Two battery packs lie side by side on the metal floor in a drone's nose, held down by straps. The floor is cut open under about half of their area. Design what goes between packs and floor. Datum: the middle of the two packs, y aft.
- Each pack is 64 mm wide and 170 mm long, with a soft case. With a smaller pack on top they weigh 3.0 kg.
- Four screw heads, 5.7 mm across and 1.7 mm high, stand up from the floor at x ±26 mm, y −40 and +12 mm. They must not press into the packs.
- With the packs out, a straight screwdriver has to reach two screws below the floor, at x 0, y −28 and y 0 mm.
- Flight loads reach 3.8 g, with steady vibration from a petrol engine.
- The packs are slid aft and lifted out after each day's flying; the pad stays.
- 60 a year.

The packs need a soft, even bed, so the pad is one flat piece of foam, laser-cut from sheet. At 3.8 g the packs press with 3.0 × 9.81 × 3.8 = 112 N. The floor bears that on about 10,000 mm², which makes only 11 kPa, so the foam can be soft enough to damp the engine's shake.

The thickness is 4 mm. The screw heads sink 1.7 mm into it from below and still have 2.3 mm of foam over them.

At 128 × 170 mm it covers what the two packs cover, with 5 mm corners. One window, 28 mm wide, runs from y −35 to y +7 and opens the way to both hidden screws, with 7 mm beyond each for the driver. It lies under the joint between the packs, so each loses only a 14 mm strip of its bed.

The pad is bonded to the floor, so that the packs don't drag it along when they are slid aft.

The model, in CadQuery:

```python
"""Battery pad."""

import cadquery as cq

BALL_Y = 178
PACK_W = 64
PACK_L = 170
PACK_Y = 192
PAD_T = 4
PAN_SCREW = 14


def window(xs, ys, r):
    """A rectangle between these limits, with rounded corners, as a cutter through the pad."""
    return (
        cq.Workplane("XY")
        .box(xs[1] - xs[0], ys[1] - ys[0], 2 * PAD_T)
        .edges("|Z")
        .fillet(r)
        .translate((sum(xs) / 2, sum(ys) / 2, 0))
    )


PAN_ACCESS = (BALL_Y - PAN_SCREW - 7, BALL_Y + PAN_SCREW + 7)  # from the drone's nose, as BALL_Y and PACK_Y are: a straight driver reaches the two screws below the floor

result = (
    cq.Workplane("XY")
    .box(2 * PACK_W, PACK_L, PAD_T)
    .edges("|Z")
    .fillet(5)
    .cut(window((-14, 14), [y - PACK_Y for y in PAN_ACCESS], 6))
)
```
